- Roof and side walls of a hood that travels with a machine's saddle and keeps dirt and oil drips off the left slideway in front of it.
- Datum: saddle's front face; distances left of the machine's centreline; heights above the floor.
- Slideway: 76 mm wide, centred 235 mm left, top at 785 mm. With the saddle fully back, 167 mm of it lies bare in front.
- The base beside the way is at 748 mm and runs from 162 to 305 mm left. The hood slides over it without touching.
- Wipers on the saddle stand 8 mm forward and reach up to 805 mm.
- The saddle has two M5 threads 148 mm left, at 775 and 820 mm. Its face ends about 305 mm left.
- A separate sheet cap, 143 mm wide, closes the front. Its roof starts 115 mm forward at 845 mm, slopes to 830 mm at 175 mm forward, then drops to 752 mm.
- It carries only the hood's weight. 120 a year.

Nothing loads this hood but itself, so 1.5 mm DC01 sheet is enough. It is laser cut and bent, which needs no press tool, then welded to its cap and coated.

The section is an upside-down U, 143 mm wide and 93 mm high. It spans the base's top from edge to edge and stops 4 mm above it. The side walls run forward under the sloping cap, while the roof ends where the cap begins. With the cap, the hood is 175 mm long and covers the 167 mm of bare way with 8 mm to spare.

A 24 mm tab, bent from the inner wall, takes both M5 screws. It points away from the way because a screwdriver can reach it there from the front; inside, the cap would hide the screws. The outer wall has no room for a tab, as the saddle's face ends there. The tab stops 10 mm below the roof, so its bend stays clear of the roof's bend.

The part in FreeCAD (millimetres):

```python
"""Front way cover left."""

import math
import FreeCAD as App
import Part
from FreeCAD import Vector

CLEAR = {3: 3.4, 4: 4.5, 5: 5.5, 6: 6.6, 8: 9, 10: 11, 12: 13.5, 16: 17.5, 20: 22}  # ISO 273, medium

SADDLE_HEM = 752
SADDLE_EAVE = 845
COVER_T = 1.5
COVER_X = (162, 305)
COVER_FRONT_L = 175
COVER_NOSE = 60
COVER_DROP = 15
COVER_SCREWS = [(COVER_X[0] - 14, z) for z in (775, 820)]


def outline(corners):
    """A face through corners (point, radius)."""
    points = []
    edges = []
    arcs = []
    for i, (point, radius) in enumerate(corners):
        if not radius:
            arcs.append((point, None, point))
            continue
        back = (corners[i - 1][0] - point).normalize()
        ahead = (corners[(i + 1) % len(corners)][0] - point).normalize()
        half = back.getAngle(ahead) / 2
        reach = radius / math.tan(half)
        middle = point + (back + ahead).normalize() * (radius / math.sin(half) - radius)
        arcs.append((point + back * reach, middle, point + ahead * reach))
    for i, (start, middle, end) in enumerate(arcs):
        if middle is not None:
            edges.append(Part.Arc(start, middle, end).toShape())
        edges.append(Part.LineSegment(end, arcs[(i + 1) % len(arcs)][0]).toShape())
    return Part.Face(Part.Wire(edges))


def prism(axis, points, start, end):
    """An outline extruded along X (y, z), Y (x, z) or Z (x, y)."""
    low, high = sorted((start, end))
    corners = []
    for u, v, *radius in points:
        point = {"X": Vector(low, u, v), "Y": Vector(u, low, v), "Z": Vector(u, v, low)}[axis]
        corners.append((point, radius[0] if radius else 0))
    way = {"X": Vector(1, 0, 0), "Y": Vector(0, 1, 0), "Z": Vector(0, 0, 1)}[axis]
    return outline(corners).extrude(way * (high - low))


def folded(axis, path, t, start, end):
    """Sheet of thickness t on the left of a path, bent at its corners; the inside radius is t."""
    ways = [(Vector(*b) - Vector(*a)).normalize() for a, b in zip(path, path[1:])]
    near, far = [], []
    for point, before, after in zip(path, [ways[0], *ways], [*ways, ways[-1]]):
        turn = before.cross(after).z
        shift = Vector(-before.y - after.y, before.x + after.x, 0) * (t / (1 + before.dot(after)))
        radii = (0, 0) if abs(turn) < 1e-9 else (2 * t, t) if turn > 0 else (t, 2 * t)
        near.append((*point, radii[0]))
        far.append((point[0] + shift.x, point[1] + shift.y, radii[1]))
    return prism(axis, near + far[::-1], start, end)


length = COVER_FRONT_L
nose = COVER_NOSE

inner, outer = COVER_X
cover = folded("Y", [(outer, SADDLE_HEM), (outer, SADDLE_EAVE), (inner, SADDLE_EAVE), (inner, SADDLE_HEM)], COVER_T, nose - length, 0)
cover = cover.cut(Part.makeBox(COVER_T, 5, SADDLE_EAVE - 8 - SADDLE_HEM, Vector(inner, -5, SADDLE_HEM)))

parts = [folded("Z", [(inner + COVER_T, -5), (inner + COVER_T, 0), (inner - 24, 0)], COVER_T, SADDLE_HEM, SADDLE_EAVE - 10)]
for x in (inner, outer - COVER_T):
    parts.append(prism("X", [(nose - length, SADDLE_HEM), (nose - length, SADDLE_EAVE - 3.5), (COVER_T - length, SADDLE_EAVE - COVER_DROP - 2), (COVER_T - length, SADDLE_HEM)], x, x + COVER_T))
cover = cover.multiFuse(parts).removeSplitter()

for x, z in COVER_SCREWS:
    cover = cover.cut(Part.makeCylinder(CLEAR[5] / 2, COVER_T, Vector(x, 0, z), Vector(0, -1, 0)))

result = cover.mirror(Vector(0, 0, 0), Vector(1, 0, 0))
Part.show(result)
```
